Forty-eight magnets are glued round a generator's rotor, in four rows of twelve. This piece keeps them there if the glue lets go.
- The magnets' crowns form a cylinder 93.7 mm across; the rotor is 124 mm long.
- The stator's bore is 96 mm, and at least 0.6 mm must stay free all round.
- At 1,000 rpm each magnet pulls outward with 15 N.
- The field here changes as the teeth pass, so the piece must not heat up in it. Every tenth of a millimetre also weakens the generator.
- Up to 110 °C.
- 1,500 a year.

A metal sleeve would carry the load easily, but the changing field would drive currents round it and heat it next to the magnets. Glass tape and epoxy do not conduct, so I wind the band from those, under tension straight onto the magnets, and cure it there.

The load is small. Twelve magnets at 15 N put 180/(2π) = 29 N of hoop tension on each 31 mm row, which is about 2.3 MPa in a band 0.4 mm thick. So thickness is set by winding and truing, not by strength.

After curing, the outside is skimmed true to the bearing seats at 94.5 mm. That leaves 0.75 mm to the stator. The band covers the full 124 mm, so each magnet is held over its whole length.

CAD program (OpenSCAD, mm):

```openscad
// Magnet band.

$fn = 360;

STACK_L = 124;
HUB_FLATS = 79;
MAGNET_H = 7.3;
MAGNET_BASE_R = HUB_FLATS / 2 + 0.05;  // room for nickel and glue
MAGNET_TOP_R = MAGNET_BASE_R + MAGNET_H;
BAND_T = 0.4;  // turned true to the bearing seats; it leaves an air gap of 0.75
inside = 2 * MAGNET_TOP_R;
outside = 2 * (MAGNET_TOP_R + BAND_T);
length = STACK_L;

linear_extrude(length)
    difference() {
        circle(d = outside);
        circle(d = inside);
    }
```
